A tiller's gas spring has to run beside a 50 mm square steel tube, clear of the fork that holds the tiller. This part stands on the tube's side and carries the spring's end: its outer face must lie 23 mm from the tube. There an M6 shoulder screw, threaded for 11 mm, holds a 14 mm spacer and carries the spring's eye. The spring pushes with 400 N across the part, 33 mm from the tube's face. The same part also stands on a flat steel plate at the boom's front, where it holds the end of a measuring wire that pulls only lightly. Both places are outdoors. Two per machine make 400 a year.

A short round stub does this job. The spring bends it at its foot with 400 N × 33 mm = 13 N m, and on 24 mm diameter with a 6 mm hole that is only 10 MPa. So the load doesn't set the diameter; the 14 mm spacer and a weld all round the foot do, and 24 mm leaves 5 mm of face round the spacer.

I saw it from bright S355 bar, 23 mm long, and drill and tap it M6 right through. A through hole is easier to tap than a blind one and lets the chips out. Bright bar needs no turning on the outside. The steel welds to the tube and the plate without special care, and having one part for both places saves a drawing and a setup.

The model, in build123d:

```python
"""Spring boss."""

from functools import cache
from build123d import *

PLATE = 12
FORK_GAP = 72  # between the ears of the tiller's fork
TILLER_TUBE = (50, 50, 3)
GAS_BOSS_D = 24
FORK_GRIP = FORK_GAP + 2 * PLATE
BASE = (Align.CENTER, Align.CENTER, Align.MIN)
GAS_Y = FORK_GRIP / 2
GAS_BOSS_L = GAS_Y - TILLER_TUBE[1] / 2


@cache
def make_spring_boss():
    with BuildPart() as boss:
        Cylinder(GAS_BOSS_D / 2, GAS_BOSS_L, align=BASE)
        Hole(3)
    return boss.part


result = make_spring_boss()
```
